We need 3,000 shafts a year for a crane's brake motor. Each carries the rotor, drives a gear wheel at one end and holds a brake disc at the other. Zero is the middle of the wheel's face; positive is toward the brake.
- Wheel: 113 teeth, module 1, 20 degrees, shift -0.45, left-hand helix of 10.2 degrees, 14 mm wide, 63 mm centres.
- Lip seal for 17 mm: 23 to 30 mm.
- Bearing 6204: 32.5 to 46.5 mm, fitted from the gear end.
- Rotor core, 24 H7 bore: 59 to 114 mm, fitted from the brake end.
- Bearing 6202: 130 to 141 mm, fitted from the brake end and held by a circlip.
- Brake disc: 11 mm square hole, 146.1 to 154.1 mm, sliding. Nothing may pass 157 mm.
- The shaft enters the gear case through the fitted seal.
- Torque: 2.73 N m both ways, three times that at starting.

The centres and helix call for 124 teeth in all, so the pinion has 11. Its root is only 9.6 mm across, which leaves no sound wall round a bore, so it is cut on the shaft. Unshifted, 11 teeth would be undercut; +0.45 prevents that. At 13.8 mm over the tips it passes through the seal.

The pinion overhangs its bearing. Behind it a 9.5 mm neck rises toward the seal's track on a 25 mm radius, the rim of a 50 mm hob. The mesh pushes with about 530 N: 530 N x 12.5 mm on 96 mm³ is 69 MPa, about 200 at starting. The same push bends the shaft and tilts the pinion by about 0.015 mm across the wheel's face, three times that at starting. Straight flanks would bear mostly at their motor end, so each flank tapers by 0.03 mm toward the motor across the wheel's face and is crowned by 0.004 mm. The taper lies midway between the two tilts: the worst misfit falls from 0.045 mm to 0.015 mm. The shaft is turned from 20MnCr5 bar, hobbed, case hardened and ground.

A 27 mm collar stops the 6204 on one side and the rotor core on the other. The core's seat is 0.04 mm oversize for a press fit.

The brake end is milled to a 10.9 mm square. Sharp corners would measure 15.4 mm and stop the 15 mm bearing, so they are turned to 14.

The model, in build123d:

```python
"""Motor shaft, along z toward the brake. The middle of the wheel's face, the brief's zero, lies at z = 41."""

import math
from build123d import *

CENTRES = 63
JOINT_X = 53
GASKET_GAP = 0.5
REAR_X = JOINT_X + GASKET_GAP
PAD_H = 22.5
FRAME_X = REAR_X + PAD_H
FRAME_L = 137
REGISTER_L = 3
B6204 = (20, 47, 14)
B6202 = (15, 35, 11)
B6204_X = 73.5
B6202_X = 171
IN_SEAL = (17, 35, 7)
CLIP = {15: (14.3, 1.1, 1, 2.2, 3.6), 22: (21, 1.3, 1.2, 2.8, 4.2), 25: (23.9, 1.3, 1.2, 3, 4.4), 35: (37, 1.6, 1.5, 3.4, 5.4), 52: (55, 2.15, 2, 4.7, 6.7)}
MODULE = 1
MOTOR_TEETH = 11
WHEEL_TEETH = 113
SHIFT = 0.45
BACKLASH = 0.06
HELIX = math.degrees(math.acos(MODULE * (MOTOR_TEETH + WHEEL_TEETH) / 2 / CENTRES))
MESH_X = 41
WHEEL_W = 14
MOTOR_PINION_W = 17
MOTOR_PINION_D = 13.8
HOB_D, NECK_D, NECK_L, RUN_OUT = 50, 9.5, 5.5, 14  # the neck rises along the hob's rim to the seal's track
TOOTH_CHAMFER = 0.8
LEAD_RELIEF, CROWN = 0.03, 0.004  # the overhung pinion bends: across the wheel's face each flank tapers toward the motor and is crowned
MOTOR_TIP_X = MESH_X - WHEEL_W / 2 - 1
STACK_X = 100
STACK_L = 55
ROTOR_BORE, ROTOR_GRIP, COLLAR_D, SQUARE, SQUARE_D, SQUARE_PLAY = 24, 0.04, 27, 11, 14, 0.1
SHIELD_X = FRAME_X + FRAME_L - REGISTER_L
CUP_DEPTH = 21
FRICTION_X = SHIELD_X - CUP_DEPTH
LINING_T = 2.5
DISC_T = 3.6
ARMATURE_X = FRICTION_X + 2 * LINING_T + DISC_T
UP = (Align.CENTER, Align.CENTER, Align.MIN)


def tan(degrees):
    return math.tan(math.radians(degrees))


def polar(r, degrees):
    return r * math.cos(math.radians(degrees)), r * math.sin(math.radians(degrees))


def turned(*corners):
    """A solid of revolution about z through corners (diameter, z), or (diameter, z, corner radius)."""
    with BuildPart() as body:
        with BuildSketch(Plane.XZ) as section:
            with BuildLine():
                Polyline(*[(c[0] / 2, c[1]) for c in corners], close=True)
            make_face()
            for d, z, r in (c for c in corners if len(c) == 3):
                fillet(section.vertices().sort_by_distance((d / 2, z))[0], r)
        revolve(axis=Axis.Z)
    return body.part


def groove(d, z, way=1):
    """The corners of the groove for a circlip that bears on a face at z and lies on the side way of it."""
    floor, width = CLIP[d][:2]
    return [(d, z), (floor, z), (floor, z + way * width), (d, z + way * width)][::way]


def tooth_section(module, count, shift, tip_d, helix=0.0, mesh=0.0, backlash=BACKLASH):
    """A section across involute teeth; a tooth points along x at a distance mesh further along z."""
    slant = math.cos(math.radians(helix))
    pressure = math.atan(tan(20) / slant)
    pitch = module * count / 2 / slant
    base, root = pitch * math.cos(pressure), pitch - (1.25 - shift) * module
    half = (module * (math.pi / 2 + 2 * shift * tan(20)) - backlash) / slant / 2 / pitch + math.tan(pressure) - pressure
    foot = root + 0.3 * module
    low = max(base, foot)
    radii = [low + (tip_d / 2 - low) * k / 4 for k in range(5)]
    flank = [(r, math.degrees(half - math.tan(math.acos(base / r)) + math.acos(base / r))) for r in radii]
    turn, step = math.degrees(mesh * tan(helix) / pitch), 360 / count
    with BuildSketch() as outline:
        with BuildLine():
            for mid in (k * step - turn for k in range(count)):
                rise, fall = (Spline(*[polar(r, mid + side * a) for r, a in flank]) for side in (-1, 1))
                ThreePointArc(rise @ 1, polar(tip_d / 2, mid), fall @ 1)
                ThreePointArc(polar(foot, mid + flank[0][1]), polar(root, mid + step / 2), polar(foot, mid + step - flank[0][1]))
                for side in (-1, 1) if base > foot else ():  # radial below the base circle
                    Line(*[polar(r, mid + side * flank[0][1]) for r in (foot, base)])
        make_face()
    return outline.face()


def pinion():
    """The teeth from z = 0, lofted through sections that grow thinner toward the motor."""
    mesh, sections = MESH_X - MOTOR_TIP_X, []
    for z in (MOTOR_PINION_W * k / 8 for k in range(9)):
        place = (z - mesh) / (WHEEL_W / 2)  # -1 and 1 at the ends of the wheel's face
        relief = LEAD_RELIEF * (1 + place) / 2 + CROWN * place ** 2  # square to the flank
        thinner = BACKLASH + 2 * relief / math.cos(math.radians(20))
        section = tooth_section(MODULE, MOTOR_TEETH, SHIFT, MOTOR_PINION_D - 0.02, HELIX, mesh - z, thinner)
        sections.append(section.outer_wire().moved(Location((0, 0, z))))
    return Solid.make_loft(sections)


def centre_hole(z, way):
    """The corners of a 60 degree centre hole in a shaft's end at z, from the axis outward."""
    return [(0, z + way * 2 / tan(30)), (4, z)]


SQUARE_X, SHAFT_END_X = B6202_X + B6202[2] + 3, ARMATURE_X - LINING_T
NECK_X = MOTOR_TIP_X + MOTOR_PINION_W
TRACK_X = NECK_X + RUN_OUT
NECK = [(MOTOR_PINION_D, NECK_X - (MOTOR_PINION_D - NECK_D) / 2), (NECK_D, NECK_X), (NECK_D, NECK_X + NECK_L, HOB_D / 2), (IN_SEAL[0], TRACK_X)]


def motor_shaft_profile():
    """Pinion, seats of the seal and bearing 6204, of the rotor, of bearing 6202, and the end that drives the brake disc."""
    seat, shoulder, behind = ROTOR_BORE + ROTOR_GRIP, B6204_X + B6204[2], STACK_X + STACK_L
    return [*centre_hole(MOTOR_TIP_X, 1), (MOTOR_PINION_D - 2 * TOOTH_CHAMFER, MOTOR_TIP_X), (MOTOR_PINION_D, MOTOR_TIP_X + TOOTH_CHAMFER),
            *NECK, (IN_SEAL[0], B6204_X - 2), (B6204[0], B6204_X - 0.5), (B6204[0], shoulder), (COLLAR_D, shoulder), (COLLAR_D, STACK_X),
            (seat, STACK_X), (seat, behind), (B6204[0] - 0.5, behind + 6), (B6204[0] - 0.5, B6202_X),
            (B6202[0], B6202_X), *groove(B6202[0], B6202_X + B6202[2]), (B6202[0], SQUARE_X - 0.5), (SQUARE_D, SQUARE_X), (SQUARE_D, SHAFT_END_X - 0.5),
            (SQUARE_D - 1, SHAFT_END_X), *centre_hole(SHAFT_END_X, -1)[::-1]]


with BuildPart() as shaft:
    with Locations((0, 0, MOTOR_TIP_X)):
        add(pinion())
    with Locations((0, 0, NECK_X)):
        Cylinder(COLLAR_D, SHAFT_END_X, align=UP)
    add(turned(*motor_shaft_profile()), mode=Mode.INTERSECT)
    with BuildSketch(Plane.XY.offset(SQUARE_X)):
        Circle(SQUARE_D)
        Rectangle(SQUARE - SQUARE_PLAY, SQUARE - SQUARE_PLAY, mode=Mode.SUBTRACT)
    extrude(amount=SHAFT_END_X - SQUARE_X, mode=Mode.SUBTRACT)

result = shaft.part
```
